- Top of a food wrapper's wiring bay; carries a hot plate, the controls and a heated cutter. x from centre, y from front, z from counter, mm.
- Side panels: x = 274 to 275 each side. M4 threads at (y, z) = (32, 143.5) and (153, 150) take screws from outside; another M4 screw enters at (217, 190).
- Props below: front wall, face y = 6, top z = 150.3; partition y = 239.2 to 240, top z = 209.2.
- Hot plate: 146 deep, centred 88 up a 3° slope that starts at z = 151. Four 10 mm sleeves at x = ±200, 41 before and behind centre, move 0.5 with heat. Leads hang in a 56 mm circle, 5 behind centre. Press: 50 N.
- Cutter: M4 screws at x = 0, ±200, y = 224, seat z = 210. Grommet holes there: 5 at x = −238, 62, 238; 20 at −45.
- Controls: bushings 7 and 12, cut-outs 24 x 12 and 34 x 11.
- Spills. 2,000 a year.

Spills should find no seam over live wiring, so one sheet makes the nose, sloping deck, control face and cutter shelf. It is 0.8 mm stainless 430, laser cut flat with all its openings and then folded.

The 3° slope drains forward. A 12 mm deep lip slants down in front of the wall, and another hangs behind the partition. The control face leans at 60° between deck and shelf, which turns the controls toward the operator and stiffens the sheet across its width.

Beside the deck the flanges go outside the panels, so water runs off past the joint. Beside the control face they go inside and carry weld nuts. Three more nuts under the shelf hold the cutter.

The shelf and the foot of the control face have no side flange, and stop 1.6 mm short of the panels. Left open, that slot would let spills into the live wiring bay at both ends of the sheet. So a 4 mm wide bead of silicone sealant closes it on each side and grips 2.4 mm of the sheet. It is laid once the deck is screwed down: from the end of the deck's flange, up the control face and along the shelf to its rear edge. The silicone is a neutral-curing one, as the acetic kind corrodes copper. Whoever takes the deck off must cut the bead, and lay a new one afterwards.

The sleeves get 11.5 mm holes: 0.75 mm all round for 0.5 mm of growth. A 70 mm opening passes the plate's leads and leaves room for a sealing ring. A small second hole and a flat keep the two round controls from turning.

The model, in FreeCAD:

```python
"""Deck. Nose, sloping deck, fascia, and the shelf that carries the cutter."""

import math
import FreeCAD as App
import Part
from FreeCAD import Vector

WIDTH = 550
T, SIDE_T = 0.8, 1  # folded sheet; side panels
OUTSIDE = WIDTH / 2
INSIDE = OUTSIDE - SIDE_T
FRONT = 6
BULKHEAD = 240
FASCIA_SCREW = (217, 190)
DECK_SCREWS = [(32, 143.5), (153, 150)]
CLEAR_M4 = 4.5
WELD_NUT = {4: (9, 3.5, 6), 5: (10, 4, 7), 6: (11, 5, 8)}
NOSE_Z, DECK_SLOPE, DECK_L, FASCIA_SLOPE, SHELF_Z = 151, 3, 180, 60, 210
DECK = App.Placement(Vector(0, 0, NOSE_Z), App.Rotation(Vector(1, 0, 0), DECK_SLOPE))
FASCIA_START = DECK.multVec(Vector(0, DECK_L, 0))
FASCIA = App.Placement(FASCIA_START, App.Rotation(Vector(1, 0, 0), FASCIA_SLOPE))
FASCIA_L = (SHELF_Z - FASCIA_START.z) / math.sin(math.radians(FASCIA_SLOPE))
CONTROLS_V = 28
KNOB_X, FUSE_X, SWITCH_X, LAMP_X = -78, 5, 62, 124
POT_HOLE, POT_TAB, FUSE_HOLE, FUSE_FLAT, SWITCH_CUT, LAMP_CUT = 7.3, 7.8, 12.5, 5.3, (24, 12), (34, 11)
PLATE_V = 88
SUPPORT_X = 200
STUD_Y = 41
SLEEVE_D = 10
STAT_Y = 5
WINDOW_D = 70
STUDS = [(sx * SUPPORT_X, sy * STUD_Y) for sx in (-1, 1) for sy in (-1, 1)]
CUTTER_FOOT_Y = 224
CUTTER_SCREW_X = (-200, 0, 200)
CUTTER_STAT_X = -45
GROMMET_X, GROMMET, STAT_GROMMET = (-238, 62, 238), (5, 3, 8), (20, 15, 23)  # hole, bore, flange
UNDER_DECK = DECK * App.Placement(Vector(0, PLATE_V, -T), App.Rotation())


def yz(place, v=0):
    """The (y, z) of the point that lies v up a sloping face."""
    point = place.multVec(Vector(0, v, 0))
    return point.y, point.z


def folded(place, half, corners, t=T):
    """Sheet folded through the corners of one face, its metal to their right. Inside radius t."""
    points = [Vector(x, y, 0) for x, y in corners]
    normals = [(b - a).normalize().cross(Vector(0, 0, 1)) for a, b in zip(points, points[1:])]
    turns = list(zip(normals[:1] + normals, normals + normals[-1:]))
    backs = [p + (m + n) * (t / (1 + m.dot(n))) for p, (m, n) in zip(points, turns)]
    profile = Part.Face(Part.makePolygon(points + backs[::-1] + points[:1]))
    profile.translate(Vector(0, 0, -half))
    sheet = profile.extrude(Vector(0, 0, 2 * half))
    inner, outer = [], []
    for p, back, (m, n) in zip(points[1:-1], backs[1:], turns[1:]):
        right = m.cross(n).z < 0
        outer.append(p if right else back)
        inner.append(back if right else p)
    for bends, r in ((inner, t), (outer, 2 * t)):
        edges = [e for e in sheet.Edges if any((e.CenterOfMass - c).Length < 1e-4 for c in bends)]
        sheet = sheet.makeFillet(r, edges)
    sheet.Placement = place
    return sheet


def channel(face, start, end, half, height, t=T):
    """The stretch from start to end along a face's y, with a flange turned in at x = -half and +half."""
    middle = face * App.Placement(Vector(0, (start + end) / 2, 0), App.Rotation(Vector(1, 0, 0), 90))
    return folded(middle, (end - start) / 2, [(-half, -height), (-half, 0), (half, 0), (half, -height)], t)


def round_cut(x, y, d):
    """Cutter for a round hole through a sheet near z = 0."""
    return Part.makeCylinder(d / 2, 4 * T, Vector(x, y, -2 * T))


def rect_cut(x, y, length, width):
    """Cutter for a rectangular hole, centred on x, y, through a sheet near z = 0."""
    return Part.makeBox(length, width, 4 * T, Vector(x - length / 2, y - width / 2, -2 * T))


def placed(place, cutters):
    """The cutters together, moved to a face."""
    group = Part.makeCompound(cutters)
    group.Placement = place
    return group


# where it has no side flange, the sheet ends 2 * T short of each panel; a bead of silicone seals the slot at assembly
rear = BULKHEAD + 2 * T + 0.5
side_view = App.Placement(Vector(0, 0, 0), App.Rotation(Vector(1, 1, 1), 120))  # x along Y, y along Z
deck = folded(side_view, INSIDE - 2 * T, [(FRONT - 1, NOSE_Z - 12), yz(DECK, -0.7), yz(FASCIA), yz(FASCIA, FASCIA_L),
                                          (rear, SHELF_Z), (rear, SHELF_Z - 12)])
deck = deck.fuse(channel(DECK, 4, DECK_L - 8, OUTSIDE + T, 16))
deck = deck.fuse(channel(FASCIA, 3, FASCIA_L - 4, INSIDE, 25)).removeSplitter()

# screw and weld nut holes in the side flanges
for (y, z), d in [(s, CLEAR_M4) for s in DECK_SCREWS] + [(FASCIA_SCREW, WELD_NUT[4][2])]:
    deck = deck.cut(Part.makeCylinder(d / 2, 2 * WIDTH, Vector(-WIDTH, y, z), Vector(1, 0, 0)))

# shelf: weld nuts and grommets
shelf = App.Placement(Vector(0, 0, SHELF_Z), App.Rotation())
deck = deck.cut(placed(
    shelf,
    [round_cut(x, CUTTER_FOOT_Y, WELD_NUT[4][2]) for x in CUTTER_SCREW_X]
    + [round_cut(x, CUTTER_FOOT_Y, GROMMET[0]) for x in GROMMET_X]
    + [round_cut(CUTTER_STAT_X, CUTTER_FOOT_Y, STAT_GROMMET[0])],
))

# fascia: controls
flat = rect_cut(FUSE_X - FUSE_FLAT - 1, CONTROLS_V, 2, FUSE_HOLE)  # keeps the fuse holder from turning
deck = deck.cut(placed(FASCIA, [
    round_cut(KNOB_X, CONTROLS_V, POT_HOLE),
    round_cut(FUSE_X, CONTROLS_V, FUSE_HOLE).cut(flat),
    rect_cut(SWITCH_X, CONTROLS_V, *SWITCH_CUT),
    rect_cut(LAMP_X, CONTROLS_V, *LAMP_CUT),
    round_cut(KNOB_X + POT_TAB, CONTROLS_V, 3),  # keeps the potentiometer from turning
]))

# sloping deck: hot plate
deck = deck.cut(placed(
    UNDER_DECK,
    [round_cut(x, y, SLEEVE_D + 1.5) for x, y in STUDS]  # room for the hot plate to grow
    + [round_cut(0, STAT_Y, WINDOW_D)],
))

result = deck.removeSplitter()
Part.show(result)
```
